Between the two bodies of an articulated ground drone stands an upright that joins the steering pivots to the shaft on which the bodies roll.

Heights are above the ground:
- Pivot lugs, 84 mm wide steel plates, are welded to its ends and stop flush with its back. Their inner faces are at 248 and 476 mm, and the pivots' centres at 237 and 487 mm.
- A level 50 mm shaft is pressed in from the front at 400 mm. It has a tight fit and a 2 mm taper to lead it in.
- Bending from the shaft: 930 N m in the upright plane and 1,980 N m in the level plane at worst, 2.19 kN m together.
- The shaft's seat must carry this without leaning on any other fixing.
- Mud, rain and shocks. 20 a year.

The shaft's seat sets the thickness. In a 40 mm bar the taper and a small chamfer leave 37.5 mm of seat, and 2.19 kN m presses on its ends with 6 x 2.19e6 / (50 x 37.5²) = 187 MPa. A 20 mm plate, even with its whole thickness, would see over 650 MPa and let the shaft work loose. S355 flat bar, 80 x 40 mm, does it.

The length is 476 - 248 = 228 mm, with the bore 152 mm above the lower end. The 80 mm width leaves only 2 mm of each lug on both sides, and none at the back, which is too little for a fillet weld. If the level moment comes in at one lug, even a 2 mm fillet all round, with its 1.4 mm throat, would see 1.98e6 / (2 x 80 x 40 x 1.4) = 221 MPa, against about 145 MPa allowed. So all four edges of both ends have an 8 mm bevel at 45°, which is filled flush with weld. A 5 mm throat there sees 1.98e6 / (2 x 75 x 35 x 5) = 75 MPa.

In the upright plane the pivots push with 930 / 0.25 = 3.7 kN. At the bore that bends the post with 606 N m, and the 30 x 40 mm of steel left there takes 76 MPa. If the level moment comes in at one lug, it also twists the full 80 x 40 mm section at about 63 MPa.

The bar is sawn, bevelled at both ends, then bored to H7 with a 0.5 mm chamfer at the front.

The model, in OpenSCAD:

```openscad
// Yoke post. Along x, with +x up on the drone; the roll shaft is pressed in from +z, the front, at the origin, 400 above the ground.

$fn = 96;

ROLL_Z = 400;
THICK = 20;
LEAD_IN = 0.5;
PIVOT_Z = [237, 487];
PIVOT_OUTER_W = 18;
POST = [40, 80];
ROLL_D = 50;
BEVEL = 8;  // round both ends, for the groove welds to the lugs
POST_LOW = PIVOT_Z[0] - PIVOT_OUTER_W / 2 + THICK;
POST_HIGH = PIVOT_Z[1] + PIVOT_OUTER_W / 2 - THICK;
eps = 0.01;

module post() {
    length = POST_HIGH - POST_LOW;
    translate([(POST_LOW + POST_HIGH) / 2 - ROLL_Z, 0, -POST[0] / 2])
        hull() {
            cube([length - 2 * BEVEL, POST[1], POST[0]], center = true);
            cube([length, POST[1] - 2 * BEVEL, POST[0] - 2 * BEVEL], center = true);
        }
}

module roll_bore() {
    translate([0, 0, -POST[0] - eps])
        cylinder(d = ROLL_D, h = POST[0] + 2 * eps);
    translate([0, 0, -LEAD_IN - eps])
        cylinder(r1 = ROLL_D / 2 - eps, r2 = ROLL_D / 2 + LEAD_IN + eps, h = LEAD_IN + 2 * eps);
}

difference() {
    post();
    roll_bore();
}
```
